The rear wall of a milling robot's rotating column has a service opening that must be closed against dust while one cable conduit still passes out through it. Taking the middle of the wall's four M6 threads as the datum, these stand 220 mm apart across and 200 mm up; the opening is 100 wide and 150 high, with its centre 55 mm to one side and 5 mm up, and the 30 mm conduit leaves 50 mm to that same side and 30 mm up, in a rubber grommet that needs a 40 mm hole in 3 mm sheet. The only load is the conduit's tug as the robot turns, and 1,500 are needed a year.

A flat plate is enough, since the wall itself is flat. It is laser cut from 3 mm DC01, the thickness that the grommet's groove grips, and it needs no bend at that gauge to stay flat between its screws. Powder coating protects it.

The outline is 250 × 232 mm with 14 mm corners. That leaves 15 mm from the screws to the side edges and 16 mm to the top and bottom, and the plate overlaps the opening by at least 20 mm, which gives sealant a proper land.

The screw holes are 7 mm for M6. Half a millimetre of play all round takes up the spread of threads drilled in a large casting. The 40 mm conduit hole comes from the same laser cut, so the part is finished in one operation before coating.

The part in CadQuery (millimetres):

```python
"""Column cover."""

import cadquery as cq

CLEARANCE = {3: 3.4, 4: 4.5, 5: 5.5, 6: 6.6, 8: 9, 10: 11, 12: 13.5, 16: 17.5, 20: 22, 24: 25}


def corners(width, height, x=0, y=0):
    return [(x + i * width / 2, y + j * height / 2) for i, j in ((1, 1), (-1, 1), (-1, -1), (1, -1))]


BACK_SPOTS = corners(220, 200)

COVER, COVER_T, COVER_PORT = (250, 232), 3, (-50, 30)

cover = (
    cq.Workplane("XY")
    .rect(*COVER)
    .extrude(COVER_T)
    .edges("|Z")
    .fillet(14)
    .cut(cq.Workplane("XY").pushPoints(BACK_SPOTS).circle((CLEARANCE[6] + 0.4) / 2).extrude(COVER_T))
    .cut(cq.Workplane("XY").pushPoints([COVER_PORT]).circle(40 / 2).extrude(COVER_T))
)

result = cover
```
